The middle shell of a small servo carries its motor, angle sensor and gears. Datum: centre of the servo's base, z up, mm.
- Covers meet it at z 3 (40.5 × 20.2) and z 24 (inside 38.13 × 17.83).
- Motor 17 × 16: x −10.1, front z 20.5, boss 4.9 × 1.4, M1.6 threads at y ±5.4. Its 3.5 pinion reaches z 24.1.
- Sensor 11 × 11 × 5.5: x 10, front z 20.5, collar 4.9, shaft 3. Its 1.7 screw: x 2.2, ear top z 16.2.
- Fixed 1.5 pins: x −1.1, foot z 21.1; x −10.1, foot z 25.2.
- Wheel 15.6 across at x −1.1, z 22.95 to 23.95. Hollow gear at x −10.1: 15.4 across from z 24.3, inside 7.4, hub face z 27.4.
- Output gear's 5.0 socket: x 10, roof z 28, 55 N sideways.
- Board 33.8 × 17.4, top z 4.5.
- Case screws 1.7: x ±17.85, y ±7.7.
- Lead grommet 6.4 × 3, +x end, z 3 to 6.
- 100,000 a year.

Nearly every moving part takes its position from this shell, so one moulding holds all their lower seats. It is ABS, injection moulded, with 1.2 mm walls and half a degree of draft.

A deck at z 22.7 divides gears from motor. The output boss is 4.96 mm across in the 5.0 socket. Under 55 N it bends at its root with about 19 MPa, which ABS stands. The pin seats are 1.48 mm, a 0.02 press. Ordinary moulding can scatter by more than that, so the steel for the seats and the boss is left safe, then tuned at the first shots to 0.01 mm each way.

Above the motor, the deck rises into a seat that houses the pinion and carries the second pin. It is open toward the 15.6 mm wheel, so that the wheel can reach the pinion. The motor's boss pilots in 4.92 mm, and its screw heads are sunk 0.5 mm into the deck.

Below, stepped ribs square the sensor and seat the board. The lead's notch opens onto the lower rim, so the mould needs no slide for it. A lip 1.4 mm high locates the upper cover with 0.03 mm a side.

The part in CadQuery (millimetres):

```python
"""Middle case."""

import math
import cadquery as cq

DRAFT = 0.5
LEAN = math.tan(math.radians(DRAFT))
CASE_L, CASE_W, CASE_R = 40.5, 20.2, 1  # at the lower seam
LOWER_SEAM, UPPER_SEAM = 3, 24
TAPER = 2 * (UPPER_SEAM - LOWER_SEAM) * LEAN
COVER_L, COVER_W = CASE_L - TAPER, CASE_W - TAPER  # at the upper seam
SEAM_BREAK = 0.1
STAGE_1 = (0.3, 9, 51, 0.5, 20, 0.85, 0.05)  # motor's pinion and the 15.6 wheel: module, teeth of each, then tooth form, which is not used here
STAGE_4 = (0.6, 10, 27, 0.25, 25, 0.95, 0.03)


def centres(stage):
    return stage[0] * (stage[1] + stage[2]) / 2


OUTPUT_X = 10
MIDDLE_X = OUTPUT_X - centres(STAGE_4)
MOTOR_X = MIDDLE_X - centres(STAGE_1)
END_PLAY = 0.05
DECK_Z, PAD_H = 22.7, 0.2  # top of the gear deck, and the thrust pad on it
PIN_D = 1.5
LONG_PIN_Z = 21.1
SHORT_PIN_Z = 25.2
DECK_SEAT_D = PIN_D - 0.02
SECOND_Z = 24.3
HAT_SEAT = 3.1  # the hub inside the hat, which lengthens the bore and rests on the raised seat
HUB_D, BORE_LEAD = 3.4, 0.15  # thrust faces round the pins, and the bores' lead-in
OUTPUT_Z = 24.5
SOCKET_D, SOCKET_DEPTH = 5, 3.5  # runs on the deck's boss
WALL, RIB, DECK_RIB_H = 1.2, 0.9, 0.8
CORNER_R, ROOT_R, LEAD_IN = 0.7, 0.3, 0.3  # upright inside corners, roots of walls, mouths of seats
COVER_WALL = 1
LIP, LIP_H, BASE_LIP, LIP_LEAD = 0.95, 1.4, 0.8, 0.2  # lap joints at the seams; the upper one guides the cover onto the pins
LIP_PLAY = 0.03
RIM = COVER_WALL + LIP_PLAY + LIP
SCREW_X = 17.85
SCREW_Y = 7.7
SCREW_CLEAR_D, SCREW_WAY_D, SCREW_PILOT_D, SCREW_HEAD_D, POST_D = 2, 1.9, 1.3, 3.5, 4.2
BOSS_D, BOSS_BORE, BOSS_Z = SOCKET_D - 0.04, 3.2, OUTPUT_Z + SOCKET_DEPTH - END_PLAY
TURRET_D, TURRET_POST_D, TURRET_CEILING = 6.8, 3.2, 24.4  # raised seat over the pinion
GEAR_ROOM = 16.2  # round the first and second gears
TURRET_Z = SECOND_Z + HAT_SEAT - END_PLAY
SIDE_STEP = 0.6  # the first gear is lowered this far aside, then slid under the raised seat
SEAT_Z = 20.5  # motor and potentiometer bear here
PARTITION_X, PARTITION_Z, POT_RIB_PITCH, POT_RIB_PLAY = -0.85, 12, 8, 0.07
MOTOR_L = 16
MOTOR_BOSS_D = 4.9
MOTOR_BOSS_H = 1.4
PILOT_D = MOTOR_BOSS_D + 0.02  # centres the motor's bearing and the potentiometer's collar
MOTOR_SCREW_D = 1.6
MOTOR_SCREW_Y = 5.4
MOTOR_SCREW_Z, MOTOR_PAD_W = DECK_Z - 0.5, 4.6  # the heads are sunk, clear of the second gear
POT_W = 11
POT_H = 5.5
POT_COLLAR_H = 0.9
POT_EAR_X = -7.8
POT_EAR_T = 1.2
POT_BOSS_D = 3.6
POT_SCREW_X, POT_BOSS_Z = OUTPUT_X + POT_EAR_X, SEAT_Z - POT_H + POT_EAR_T
BOARD_W = 17.4
BOARD_T = 0.8
BOARD_Z = SEAT_Z - MOTOR_L - BOARD_T
LEAD_Z = 4.5
GROMMET_W = 6.4
GROMMET_H = 2 * (LEAD_Z - LOWER_SEAM)
GROMMET_FLARE = 0.6
SCREWS = [(sx * SCREW_X, sy * SCREW_Y) for sx in (-1, 1) for sy in (-1, 1)]
MOTOR_SCREWS = [(MOTOR_X, side * MOTOR_SCREW_Y) for side in (-1, 1)]


def level(z, x=0, y=0):
    return cq.Workplane("XY", origin=(x, y, z))


def cone(r1, r2, height, x, z, y=0):
    """An upright cone with its foot at height z."""
    return cq.Solid.makeCone(r1, r2, height, cq.Vector(x, y, z))


def cylinder(r, height, x, z):
    """An upright cylinder with its foot at height z."""
    return cq.Solid.makeCylinder(r, height, cq.Vector(x, 0, z))


def room_at(length, width, post_d, corner=0):
    """The plan of a room inside the walls, less the four corner posts; corner rounds it where posts and walls meet."""
    plan = (
        cq.Sketch()
        .rect(length, 2 * SCREW_Y - post_d)
        .rect(2 * SCREW_X - post_d, width)
        .clean()
        .vertices("not (>X or <X or >Y or <Y)")
        .fillet(post_d / 2)
        .reset()
    )
    if corner:
        plan = plan.vertices(">X or <X or >Y or <Y").fillet(corner).reset()
    return plan


def ribs(points, z, length, width):
    """Ribs that hang from the deck down to height z, where they measure length by width; their sides lean in downward."""
    growth = 2 * (DECK_Z - z) * LEAN
    return level(DECK_Z).pushPoints(points).rect(length + growth, width + growth).extrude(z - DECK_Z, taper=DRAFT)


def case_room():
    """The room under the deck, for motor, potentiometer and board."""
    depth = DECK_Z - WALL - LOWER_SEAM
    plan = room_at(CASE_L - 2 * WALL, CASE_W - 2 * WALL, POST_D - 2 * depth * LEAN, CORNER_R)
    room = level(LOWER_SEAM).placeSketch(plan).extrude(depth, taper=DRAFT)
    room = room.cut(ribs([(PARTITION_X, 0)], PARTITION_Z, RIB, CASE_W))  # beside the motor
    corners = [(OUTPUT_X + sx * POT_RIB_PITCH / 2, sy * CASE_W / 2) for sx in (-1, 1) for sy in (-1, 1)]
    for z, y in ((SEAT_Z - POT_H, POT_W / 2 + POT_RIB_PLAY), (BOARD_Z + BOARD_T, BOARD_W / 2 - BASE_LIP)):
        # stepped ribs square the potentiometer and seat the board
        room = room.cut(ribs(corners, z, RIB + 2 * (z - BOARD_Z - BOARD_T) * LEAN, CASE_W - 2 * y))

    # seats of motor and potentiometer, and the foot of the long pin
    seat_h = DECK_Z - WALL - SEAT_Z
    spread = seat_h * math.tan(math.radians(4 * DRAFT))
    seats = (
        level(SEAT_Z, MOTOR_X)
        .slot2D(2 * MOTOR_SCREW_Y + MOTOR_PAD_W, MOTOR_PAD_W, 90)
        .extrude(seat_h, taper=-4 * DRAFT)
    )
    room = room.cut(seats.union(cone(TURRET_D / 2, TURRET_D / 2 + spread, seat_h, MOTOR_X, SEAT_Z)))
    for x, r in ((OUTPUT_X, TURRET_D / 2 + 0.2), (MIDDLE_X, HUB_D / 2)):
        room = room.cut(cone(r, r + spread, seat_h, x, SEAT_Z))
    room = room.faces(">Z").edges().fillet(ROOT_R)

    # boss for the potentiometer's screw, tied to the partition
    boss_h = DECK_Z - POT_BOSS_Z
    boss = ribs([((POT_SCREW_X + PARTITION_X) / 2, 0)], POT_BOSS_Z, POT_SCREW_X - PARTITION_X, RIB).union(
        cone(POT_BOSS_D / 2, POT_BOSS_D / 2 + boss_h * LEAN, boss_h, POT_SCREW_X, POT_BOSS_Z)
    )
    return room.cut(boss)


def case_turret():
    """The raised seat that houses the pinion and carries the short pin; it is open toward the first gear."""
    return (
        cq.Workplane(obj=cone(TURRET_D / 2 + 0.05, TURRET_D / 2, TURRET_CEILING + WALL - DECK_Z, MOTOR_X, DECK_Z))
        .cut(cone(GEAR_ROOM / 2, GEAR_ROOM / 2 + 0.1, TURRET_Z - DECK_Z, MIDDLE_X, DECK_Z))
        .union(cone(TURRET_POST_D / 2 + 0.03, TURRET_POST_D / 2, TURRET_Z - TURRET_CEILING, MOTOR_X, TURRET_CEILING))
    )


def case_pinion_room():
    """The motor's pilot hole, which runs on up into the raised seat."""
    return (
        cq.Workplane("XZ", origin=(MOTOR_X, 0, 0))
        .polyline([
            (0, SEAT_Z), (PILOT_D / 2 + LEAD_IN, SEAT_Z), (PILOT_D / 2, SEAT_Z + LEAD_IN), (PILOT_D / 2, SEAT_Z + MOTOR_BOSS_H),
            (PILOT_D / 2 - 0.15, TURRET_CEILING), (0, TURRET_CEILING),
        ])
        .close()
        .revolve(360, (0, 0), (0, 1))
    )


def case_notch():
    """The notch for the grommet; it widens outward, so that the grommet can't be pushed in."""
    neck = level(LOWER_SEAM, CASE_L / 2).rect(4 * WALL, GROMMET_W).extrude(GROMMET_H, taper=DRAFT)
    inner, outer = GROMMET_W / 2 - GROMMET_FLARE, GROMMET_W / 2 + 2 * GROMMET_FLARE
    flare = (
        level(LOWER_SEAM, CASE_L / 2)
        .polyline([(-WALL, -inner), (WALL / 2, -outer), (WALL / 2, outer), (-WALL, inner)])
        .close()
        .extrude(GROMMET_H, taper=DRAFT)
    )
    return neck.union(flare)


case = (
    level(LOWER_SEAM)
    .placeSketch(cq.Sketch().rect(CASE_L, CASE_W).vertices().fillet(CASE_R).reset())
    .extrude(UPPER_SEAM - LOWER_SEAM, taper=DRAFT)
    .faces(">Z")
    .edges()
    .chamfer(SEAM_BREAK)
)
lip = (
    level(UPPER_SEAM)
    .placeSketch(room_at(COVER_L - 2 * (RIM - LIP), COVER_W - 2 * (RIM - LIP), POST_D + 2 * LIP_PLAY, CORNER_R))
    .extrude(LIP_H)
    .faces(">Z")
    .edges()
    .chamfer(LIP_LEAD)
)
case = case.union(lip)

# the rim is relieved round the first and second gears
deck_h = UPPER_SEAM + LIP_H - DECK_Z
growth = 2 * deck_h * LEAN
deck = (
    level(UPPER_SEAM + LIP_H)
    .placeSketch(room_at(COVER_L - 2 * RIM + growth, COVER_W - 2 * RIM + growth, POST_D - growth))
    .extrude(-deck_h, taper=DRAFT)
)
relief = (
    level(DECK_Z, MIDDLE_X + SIDE_STEP / 2)
    .slot2D(SIDE_STEP + GEAR_ROOM, GEAR_ROOM)
    .extrude(deck_h, taper=-DRAFT)
)
deck = deck.union(relief).union(cone(GEAR_ROOM / 2, GEAR_ROOM / 2 + deck_h * LEAN, deck_h, MOTOR_X, DECK_Z))
case = case.cut(deck).cut(case_room()).union(case_turret()).cut(case_pinion_room())

# counterbored holes of the motor screws
case = (
    case.copyWorkplane(level(DECK_Z))
    .pushPoints(MOTOR_SCREWS)
    .cboreHole(MOTOR_SCREW_D + 0.2, SCREW_HEAD_D, DECK_Z - MOTOR_SCREW_Z, DECK_Z - SEAT_Z)
)

# pilot hole of the potentiometer's screw
case = case.cut(
    cone(SCREW_PILOT_D / 2 + 0.05, SCREW_PILOT_D / 2, DECK_Z - WALL - POT_BOSS_Z, POT_SCREW_X, POT_BOSS_Z)
).cut(cone(SCREW_CLEAR_D / 2, SCREW_PILOT_D / 2, LEAD_IN, POT_SCREW_X, POT_BOSS_Z))

# thrust pad of the first gear
case = case.union(cylinder(HUB_D / 2 + 0.4, PAD_H, MIDDLE_X, DECK_Z))

# pin seats
for x, floor, mouth in ((MIDDLE_X, LONG_PIN_Z, DECK_Z + PAD_H), (MOTOR_X, SHORT_PIN_Z, TURRET_Z)):
    case = case.cut(cylinder(DECK_SEAT_D / 2, mouth - floor, x, floor))
    case = case.cut(cone(DECK_SEAT_D / 2, DECK_SEAT_D / 2 + BORE_LEAD, BORE_LEAD, x, mouth - BORE_LEAD))

# output boss with its ribs
cross_rib = level(DECK_Z, OUTPUT_X).box(RIB, COVER_W - 2 * WALL, DECK_RIB_H, centered=(True, True, False))
end_rib = level(DECK_Z, OUTPUT_X + BOSS_D / 4).box(
    COVER_L / 2 - WALL - OUTPUT_X - BOSS_D / 4, RIB, DECK_RIB_H, centered=(False, True, False)
)
case = (
    case.union(cross_rib)
    .union(cone(BOSS_D / 2 + (BOSS_Z - DECK_Z) * LEAN, BOSS_D / 2, BOSS_Z - DECK_Z, OUTPUT_X, DECK_Z))
    .union(end_rib)
    .faces(">Z")
    .edges()
    .chamfer(LEAD_IN)
)

# pilot and shaft hole of the potentiometer
case = (
    case.cut(cylinder(PILOT_D / 2, POT_COLLAR_H + 0.1, OUTPUT_X, SEAT_Z))
    .cut(cone(PILOT_D / 2 + LEAD_IN, PILOT_D / 2, LEAD_IN, OUTPUT_X, SEAT_Z))
    .cut(cone(BOSS_BORE / 2 + 0.08, BOSS_BORE / 2, BOSS_Z - SEAT_Z, OUTPUT_X, SEAT_Z))
)

# screw ways; they taper with the posts, so the wall is even
for x, y in SCREWS:
    case = case.cut(cone(SCREW_WAY_D / 2, SCREW_WAY_D / 2 + TAPER / 2, UPPER_SEAM - LOWER_SEAM, x, LOWER_SEAM, y))

result = case.cut(case_notch())
```
